Please design the back and both sides of a wall-hung IP66 box, with the side edges of its door opening. We need 4,000 a year.

Datum: centre of the body's front plane. The box is 280 wide and 400 high, and the wall is 142 mm behind the datum. Separate 1.5 mm end walls close top and bottom, outer faces at ±200. They carry the same opening edge, and the two must meet at the corners.

A foam seal presses on a land 17.3 mm in front of the datum, centred 20 mm in from each side. Equipment passes an opening 230 mm wide. At the left, hinge leaves sit on the front plane and against a face 23.5 mm in from the side. At the right, a latch cam pulls forward with 125 N on a face 1.5 mm behind the datum, 118 to 127 mm from centre.

Four M8 wall bolts sit on 208 x 328 mm, each with an 18 mm sealing washer. Hose water must run off round the opening.

The seal land stands well forward of the front plane, so each side edge has to turn three times: inward as a 25 mm rim, forward as a neck, outward as an 8 mm lip. That section also makes the gutter that carries water round the opening.

I fold it all from one blank of 1.5 mm DC01, laser-cut. Every bend has a 1.5 mm inside radius, so one tool does them. Lips, necks and rims are folded first and the sides last; the open ends let the punch out. The lip's flat runs from 17 to 22 mm in from the side, which puts the seal's centre on flat metal.

Back and sides are 397 mm high, so the end walls lie on their edges and finish at 400. The gutters are mitred at both ends, with 0.1 mm each side for the weld. Wall holes are 10 mm: 1 mm of play round each bolt, well covered by the 18 mm washer.

CAD program (CadQuery, mm):

```python
"""Wrapper."""

import math

import cadquery as cq

WIDTH, HEIGHT, DEPTH = 280, 400, 165
SHEET = 1.5
BEND = 1.5  # inside radius
EDGE = BEND + SHEET  # outside radius
RIM_Y = 23  # from the door's outer face back to the body's front plane, which is y = 0 here
BODY_DEPTH = DEPTH - RIM_Y
WELD_GAP = 0.1  # at each side of a mitre; the welds that fill the mitres are not drawn
RIM, LIP = 25, 8  # gutter round the opening
SEAL_GAP = 4.2  # from door to lip; hinge play and the door's spring widen it by 0.2 to 0.6
NECK = RIM_Y - SHEET - SEAL_GAP
WALL_HOLE = 10
WALL_INSET = 36
WALL_PITCH = (WIDTH - 2 * WALL_INSET, HEIGHT - 2 * WALL_INSET)

# centres of the gutter's bends; x runs inward from the outside
WALL_BEND = (EDGE, EDGE)
NECK_BEND = (RIM - EDGE, SHEET - EDGE)
LIP_BEND = (RIM - EDGE, EDGE - NECK)


def gutter_section():
    """The sheet from a wall through rim, neck and lip."""
    (neck_x, neck_y), (lip_x, lip_y) = NECK_BEND, LIP_BEND
    mid = EDGE * (1 - math.sqrt(0.5))
    return (
        cq.Workplane("XY")
        .moveTo(0, EDGE)
        .threePointArc((mid, mid), (EDGE, 0))
        .lineTo(neck_x, 0)
        .tangentArcPoint((neck_x + BEND, neck_y), relative=False)
        .lineTo(lip_x + BEND, lip_y)
        .tangentArcPoint((lip_x, lip_y - BEND), relative=False)
        .lineTo(RIM - LIP, lip_y - BEND)
        .lineTo(RIM - LIP, -NECK)
        .lineTo(lip_x, -NECK)
        .tangentArcPoint((RIM, lip_y), relative=False)
        .lineTo(RIM, neck_y)
        .tangentArcPoint((neck_x, SHEET), relative=False)
        .lineTo(EDGE, SHEET)
        .tangentArcPoint((SHEET, EDGE), relative=False)
        .close()
    )


def mitre():
    """Point, direction and set-back along the section, so that two such strips meet edge to edge."""
    radius = BEND + SHEET / 2
    places = []
    for (x, y), start, turn in ((WALL_BEND, 180, 1), (NECK_BEND, 90, -1), (LIP_BEND, 0, -1)):
        for step in range(4):
            angle = math.radians(start + turn * 30 * step)
            c, s = math.cos(angle), math.sin(angle)
            places.append(((x + radius * c, y + radius * s), (-turn * s, turn * c)))
    places.append(((RIM - LIP, SHEET / 2 - NECK), (-1, 0)))
    return [(point, way, point[0] + abs(way[1]) * SHEET / 2 + WELD_GAP) for point, way in places]


def mitred_strip(length):
    """A folded edge of that section, along z and mitred at both ends."""
    strip = gutter_section().extrude(length / 2, both=True)
    for end in (-length / 2, length / 2):
        wires = [
            cq.Workplane(cq.Plane(origin=(*point, end), xDir=(0, 0, 1), normal=(*way, 0)))
            .rect(2 * set_back, 1.5 * SHEET)
            .val()
            for point, way, set_back in mitre()
        ]
        strip = strip.cut(cq.Workplane(obj=cq.Solid.makeLoft(wires, True)))
    return strip


gutter = mitred_strip(HEIGHT).translate((-WIDTH / 2, 0, 0))

# back and sides
inside = (
    cq.Workplane("XY", origin=(0, EDGE, 0))
    .box(WIDTH - 2 * SHEET, BODY_DEPTH - SHEET - EDGE, HEIGHT - 2 * SHEET, centered=(True, False, True))
    .edges("|Z and >Y")
    .fillet(BEND)
)
body = (
    cq.Workplane("XY", origin=(0, EDGE, 0))
    .box(WIDTH, BODY_DEPTH - EDGE, HEIGHT - 2 * SHEET, centered=(True, False, True))
    .edges("|Z and >Y")
    .fillet(EDGE)
    .cut(inside)
)

wall_holes = (
    cq.Workplane("XZ", origin=(0, BODY_DEPTH, 0))
    .rarray(*WALL_PITCH, 2, 2)
    .circle(WALL_HOLE / 2)
    .extrude(SHEET)
)

result = body.union(gutter).union(gutter.mirror("YZ")).cut(wall_holes)
```
